A cover is needed from the robot's bodice up to its head, 120 a year. Heights are from the waist; depths are from the bodice's side seam.

**Bodice:** 3 mm thick, near-elliptical (exponent 2.4 falling to 2.2). At 265, 305, 345 and 380 mm it is 174, 175, 153 and 119 half wide outside, reaching 99, 72, 46 and 31 forward and 100, 96, 88 and 78 back. Its front neckline is an arc, 327 high in the middle and 371 at 126 mm to each side; the back one is higher.

**Head:** a round stub, 94 mm across, underside at 452, centred 23 back. Four 9 mm steel spacers, 6 mm long, on a 70 mm circle, at 45 degrees, and a lead 26 mm behind its centre come through. Each spacer bears on the flange of a rivet nut in the head, also 9 mm across and 1 mm thick.

**Inside:** an 84 mm plate with an 86 mm foam pad, 6 mm thick when free, presses upward, 7 mm below the head.

It carries only itself, but gets wiped daily. No gap may show.

From a 94 mm neck the cover spreads to the width of the shoulders, about 139 mm deep at the front. A sheet formed over so tall a post would thin badly. Rotational moulding in PA6 gives an even 3 mm wall with no seam and a cheap mould. The closed floor that the process leaves is routed away, and the neck is painted. Nylon powder bridges a sharp corner and leaves pinholes, so the edge of the top is rounded to 5 mm outside and 2 mm inside, which keeps the wall at 3 mm. The top stays flat across 84 mm, and the holes reach only 79.5 mm. The rounding leaves a groove under the chin, closed at its bottom, where the flat top bears on the head.

Below, the skin follows the bodice's inside at a gap of 1.2 mm, so the halves close over it without force. Its lower edge runs 14 mm beneath the front neckline, which hides it. Higher up it draws in smoothly to the head's 94 mm.

The top stays closed, as a 3 mm wall between head and foam pad. That leaves the pad 4 mm of the 7, and it holds the neck up against the head. Four 9.5 mm holes fit over the spacers, so these centre and clock the neck while the screws' tension bypasses the plastic. A 22 mm hole passes the lead.

The model, in FreeCAD:

```python
"""Neck."""

import math
import FreeCAD as App
import Part
from FreeCAD import Vector

WALL = 3


def polar(radius, angle):
    return radius * math.cos(math.radians(angle)), radius * math.sin(math.radians(angle))


def circle_of(radius, count, first=45):
    return [polar(radius, first + 360 * k / count) for k in range(count)]


WAIST_Z = 850
ARM_X = 208
ARM_Y = -20
NECK_Y = 3
HEAD_FLOOR_Z = 1302
NECK_HOLE = 22
NECK_HOLE_Y = 26
NECK_HOLES = circle_of(35, 4)
NECK_SPACER = (9, 4.3, 6)
NECK_SPACER_HOLE = NECK_SPACER[0] + 0.5
TORSO = [(-10, 81, -60, 100, 2.1, 0), (30, 85, -58, 97, 2.1, 0), (80, 98, -58, 95, 2.2, 0), (140, 117, -77, 96, 2.3, 0), (190, 138, -103, 98, 2.4, 0),
         (225, 157, -112, 100, 2.4, 0), (265, 174, -99, 100, 2.4, 0), (305, 175, -72, 96, 2.4, 0), (345, 153, -46, 88, 2.3, 0), (380, 119, -31, 78, 2.2, 0)]
NECKLINE_Z = 371
NECKLINE_FRONT = 327
NECKLINE_X = 126
COLLAR_LAP, COLLAR_GAP = 14, 1.2  # the collar lies under the neckline, and meets the head in a joint under the chin
NECK_EDGE_R = 5  # outside, round the closed top: nylon powder bridges a sharp corner
COLLAR = [(374, 112, -31, 77, 2.2, 5), (380, 92, -30, 76, 2.1, 12), (387, 72, -29, 75, 2, 18), (395, 58, -28, 74, 2, 22), (404, 52, -27, 73, 2, 23),
          (420, 49, -26, 72, 2, 23), (436, 48, -25, 71, 2, 23), (HEAD_FLOOR_Z - WAIST_Z, 47, -24, 70, 2, 23)]


def between(rows, at):
    """The row at any station, on a smooth curve through the rows."""
    k = max(i for i in range(len(rows) - 1) if i == 0 or rows[i][0] <= at)
    step = rows[k + 1][0] - rows[k][0]
    t = (at - rows[k][0]) / step

    def rate(i, c):
        a, b = rows[max(i - 1, 0)], rows[min(i + 1, len(rows) - 1)]
        return step * (b[c] - a[c]) / (b[0] - a[0])

    return [(1 - t) ** 2 * ((1 + 2 * t) * rows[k][c] + t * rate(k, c)) + t * t * ((3 - 2 * t) * rows[k + 1][c] + (t - 1) * rate(k + 1, c)) for c in range(1, len(rows[0]))]


def skin_point(rows, at, angle):
    half, low, high, full, mid = between(rows, at)
    c, s = polar(1, angle)
    r = (abs(c) ** full + abs(s) ** full) ** (-1 / full)
    return Vector(half * r * c, mid + r * s * (high - mid if s > 0 else mid - low), at)


def skin_normal(rows, at, angle):
    around = skin_point(rows, at, angle + 1) - skin_point(rows, at, angle - 1)
    normal = around.cross(skin_point(rows, at + 1, angle) - skin_point(rows, at - 1, angle))
    normal.normalize()
    return normal


def skin_section(rows, at, depth=0):
    """The outline at one station of the surface that lies depth under the skin."""
    points = []
    for angle in range(75, 435, 10):
        normal = skin_normal(rows, at, angle)
        points.append(skin_point(rows, at, angle) - Vector(normal.x, normal.y, 0) * (depth / (1 - normal.z**2)))
    curve = Part.BSplineCurve()
    curve.interpolate(Points=points, PeriodicFlag=True, Parameters=[float(k) for k in range(len(points) + 1)])
    return Part.Wire([curve.toShape()])


def neckline(lowest):
    """Centre height and radius of the arc from shoulder to shoulder."""
    radius = (NECKLINE_X**2 + (NECKLINE_Z - lowest) ** 2) / (2 * (NECKLINE_Z - lowest))
    return lowest + radius, radius


def collar(depth=0):
    """The skin inside the neckline, from under the bodice's edge up to the head."""
    low = [skin_section(TORSO, z - depth, WALL + COLLAR_GAP + depth) for z in range(NECKLINE_FRONT - COLLAR_LAP - 10, NECKLINE_Z - 2, 8)]
    rows = [(z - depth * (1 if z == COLLAR[-1][0] else 0.6), half - depth, front + depth, back - depth, *rest) for z, half, front, back, *rest in COLLAR]
    high = [skin_section(rows, z) for z in sorted([row[0] for row in rows] + [(a[0] + b[0]) / 2 for a, b in zip(rows[3:], rows[4:])])]
    return Part.makeLoft(low + high, True, False, False, 8)


def above_neckline():
    centre, radius = neckline(NECKLINE_FRONT)
    return Part.makeCylinder(radius + COLLAR_LAP, 2 * ARM_X, Vector(0, -ARM_X, centre), Vector(0, 1, 0))


def neck_bores(d):  # four for the screws and one for the lead
    return [*[(d, x, y) for x, y in NECK_HOLES], (NECK_HOLE, 0, NECK_HOLE_Y)]


NECK_BORES = [(d, x, y + NECK_Y - ARM_Y) for d, x, y in neck_bores(NECK_SPACER_HOLE)]  # the spacers and the flanges of the head's rivet nuts lie in them, and centre and clock it


def neck_body(depth=0):
    """The neck as a solid, rounded at its top; with depth, the room inside a wall so thick."""
    body = collar(depth)
    top = max(body.Faces, key=lambda f: f.CenterOfMass.z)
    return body.makeFillet(NECK_EDGE_R - depth, top.Edges)


part = neck_body().cut(neck_body(WALL))
part = part.common(above_neckline())
for d, x, y in NECK_BORES:
    part = part.cut(Part.makeCylinder(d / 2, 2 * WALL, Vector(x, y, COLLAR[-1][0] - 2 * WALL)))

result = part
Part.show(result)
```
